The upright of a bench machine guides a head that users move up and down and turn by hand, several times a week. Datum: the column's lower end.

It stands in a socket with a 25 mm bore, 45 mm deep, fixed by set screws that press on its side. Above, a collar 14 mm high and a clamp 38 mm high, both with 25 mm bores, slide over it by hand and need 205 mm of travel; at the top the clamp ends level with the column. A plastic cap with a plug 19.6 mm across and 8 mm long is pressed into the upper end.

A 10 mm bundle of hoses and wires must pass inside, from end to end. The head loads the column with up to 3 N m of bending and 5 N m of twist. Adhesive and solvent get on it. We need 200 a year.

Hoses inside and a sliding fit outside call for a precision tube. A 1 inch tube with 3.2 mm wall has a 19 mm bore, which leaves the bundle ample room. It is sawn, its ends are turned, and the outside is ground to 24.94 mm, 0.06 mm under the 25 mm bores. Steel with hard chrome resists the clamp's rubbing and the solvent better than bare or painted steel would.

The length adds up from the neighbours: 45 + 205 + 14 + 38 = 302 mm.

Under 3 N m the stress is 3 MPa. Over the roughly 220 mm between socket and clamp the tube bends by 0.03 mm, so a needle on the head stays where it was set.

The upper end is bored to 19.5 mm for 9 mm, which gives the cap 0.1 mm of press and room to seat fully. Both ends have 0.5 mm chamfers to lead into the bores.

The model, in CadQuery:

```python
"""Column."""

import cadquery as cq

LEAD_IN = 0.5

CASE_H = 86
FOOT_H = 12
TOP_T = 12
DECK = FOOT_H + CASE_H + TOP_T
COLUMN_D = 25
COLUMN_BORE = 19
COLUMN_PLAY = 0.06
COLUMN_TOP = 437
FOOT_PLATE = (108, 146, 10)
SADDLE = (66, 96, 12)
SOCKET_FLOOR = 3
SADDLE_Z = DECK + FOOT_PLATE[2]
SOCKET_Z = SADDLE_Z + SADDLE[2]
COLUMN_L = COLUMN_TOP - SOCKET_Z - SOCKET_FLOOR
CAP_SEAT = (19.5, 8)


r = (COLUMN_D - COLUMN_PLAY) / 2
result = (
    cq.Workplane("XY")
    .circle(r)
    .extrude(COLUMN_L)
    .edges("%CIRCLE")
    .chamfer(LEAD_IN)
    .faces(">Z")
    .workplane(origin=(0, 0, COLUMN_L))
    .cboreHole(COLUMN_BORE, CAP_SEAT[0], CAP_SEAT[1] + 1)
)
```
